Three inductive sensors tell the microscope's controller where the saddle is: one for home and one near each end of travel. They need something on the saddle to see. Ten a year.

Take the underside of the saddle's front bar as z = 0 and its centre line as y = 0, with y outward. Two M4 threads, 16 mm apart, lie at y = 8. The sensors' faces look up at z = −18. They are 12 mm wide, centred at y = 27, and sense steel at up to 4 mm. The guide rail's top is at z = −13, within 7.5 mm of the centre line.

The outer sensors stand 319.5 mm either side of the home sensor. Each must trip when the saddle has moved 302 mm, and a sensor trips 2.5 mm before an edge reaches its middle. Speed is 50 mm/s, with no load.

The trip point sets the width: 319.5 − 302 − 2.5 = 15 mm each side of the middle, so the flag is 30 mm wide.

It is a strip of 2 mm DC01, laser-cut and folded twice into a Z. Steel gives the sensor its full range, which aluminium would shorten. The upper leg lies flat under the bar with two 4.5 mm holes. The web stands 18 mm out from the centre line, 10.5 mm clear of the rail. The foot then runs outward with its underside at z = −16, which leaves a 2 mm gap, half of the sensing range, so it still works with the flag or a sensor 1 mm too high or too low.

The foot reaches from y = 18 to 34 and so covers the sensor's whole face, from 21 to 33. Both bends have a 2 mm inner radius. Zinc plating keeps off rust without adding thickness that matters.

The model, in CadQuery:

```python
"""X flag, drawn from the underside of the bar and its centre line, with outward toward -y."""

import cadquery as cq

CLEARANCE = {3: 3.4, 4: 4.5, 5: 5.5, 6: 6.6, 8: 9, 10: 11}
SHEET = 2  # covers, trays and brackets; the inner bend radius is the thickness
TABLE_TOP = 785
GUIDE_H = 28
SHOULDER_H = 2
SENSOR_W = 12
SENSOR_H = 8
SENSOR_GAP = 2
X_RAIL_Y = 535
BED_T = 14
BED_TOP = TABLE_TOP + BED_T
X_SENSOR_Y = 562
FLAG_W = 30
FLAG_SCREWS = 16
BAR_Z = BED_TOP - SHOULDER_H + GUIDE_H


def span(size, middle=0):
    return middle - size / 2, middle + size / 2


toe, heel = span(SENSOR_W + 2, X_RAIL_Y - X_SENSOR_Y)
drop = BAR_Z - BED_TOP - SENSOR_H - SENSOR_GAP - SHEET

part = (
    cq.Workplane("YZ")
    .workplane(offset=-FLAG_W / 2)
    .moveTo(0, 0)
    .lineTo(heel + 2 * SHEET, 0)
    .tangentArcPoint((-2 * SHEET, -2 * SHEET))
    .lineTo(heel, -drop + SHEET)
    .tangentArcPoint((-SHEET, -SHEET))
    .lineTo(toe, -drop)  # its foot covers the sensor's face
    .lineTo(toe, -drop - SHEET)
    .lineTo(heel - SHEET, -drop - SHEET)
    .tangentArcPoint((2 * SHEET, 2 * SHEET))
    .lineTo(heel + SHEET, -2 * SHEET)
    .tangentArcPoint((SHEET, SHEET))
    .lineTo(0, -SHEET)
    .close()
    .extrude(FLAG_W)
)

# Clearance holes for the screws
part = (
    part.copyWorkplane(cq.Workplane("XY"))
    .pushPoints([(x, -8) for x in span(FLAG_SCREWS)])
    .hole(CLEARANCE[4], SHEET)
)

result = part
```
